In a robot's arm joint a fast hollow rotor turns on a slow 15 mm shaft, on a small bearing at each end. This ring passes the end thrust from a bearing's inner ring to the shaft's circlip.

- Bearing: 15 × 24 × 5 mm, inner ring 17.9 mm across. Everything outside that diameter runs at about 530 rpm against the shaft.
- Circlip: for a 15 mm shaft, with its face 2.0 mm from the bearing at one end.
- At the other end a wave washer, 15.3 × 21 mm and 0.8 mm high as fitted, lies between ring and circlip. It presses with 120 N and needs a full flat seat.
- There the ring sits inside the rotor's 24 mm bore.
- The same ring should serve both ends. Grease on one side, dry on the other.

Two in each joint, two joints a robot: 320 a year.

The washer needs a seat 21 mm wide, but the bearing may only be touched inside 17.9 mm. One diameter cannot do both, so the ring is stepped.

A nose of 17.7 mm bears on the inner ring alone. After 0.8 mm it widens to a 21 mm flange, which takes the washer or the circlip. The 0.8 mm keeps the flange off the bearing's outer parts, which run past it at 530 rpm, and 1.5 mm remains all round to the rotor's bore.

Total length is 2 mm, as the circlip's place asks. The bore is 15.1 mm, so the ring slides over the shaft by hand.

The 120 N on the nose's narrow face is under 2 MPa, so plain C45 needs no hardening. It is turned from bar with both faces in one clamping, because a ring with uneven faces would tilt the bearing. Tumbling and blackening finish it.

CAD program (build123d, mm):

```python
"""Thrust ring. The abutment of a 6802's inner ring; its flange takes the circlip or the wave washer."""

from build123d import *

BEARINGS = {"6005": (25, 47, 12, 32), "32005": (25, 47, 15, 33), "6804": (20, 32, 7, 23.8), "6802": (15, 24, 5, 17.9), "CRBH3510": (35, 60, 10, 44),
            "6001": (12, 28, 8, 17.1), "6801": (12, 21, 5, 14.9), "CRBH258": (25, 41, 8, 31)}  # bore, outside, width, inner ring
THRUST_RING_L = 2
THRUST_RING_D = 21


def outline(points, plane=Plane.XY, radius=0):
    """A polygon; a third number rounds that corner."""
    with BuildSketch(plane) as sketch:
        Polygon(*[point[:2] for point in points], align=None)
        for point in points:
            if r := point[2] if len(point) > 2 else radius:
                fillet(sketch.vertices().sort_by_distance(point[:2])[0], r)
    return sketch.sketch


def turned(points, mode=Mode.ADD):
    """Revolves (radius, z) about z; a third number chamfers that corner."""
    flat = []
    for before, point, after in zip(points[-1:] + points[:-1], points, points[1:] + points[:1]):
        here = Vector(point[:2])
        flat += [tuple(here + (Vector(p[:2]) - here).normalized() * point[2])[:2] for p in (before, after)] if len(point) > 2 else [point]
    return revolve(outline(flat, Plane.XZ), Axis.Z, mode=mode)


bore, nose = BEARINGS["6802"][0] / 2 + 0.05, BEARINGS["6802"][3] / 2 - 0.1
with BuildPart() as ring:
    turned([(bore, 0), (nose, 0), (nose, 0.8), (THRUST_RING_D / 2, 0.8), (THRUST_RING_D / 2, THRUST_RING_L), (bore, THRUST_RING_L)])

result = ring.part
```
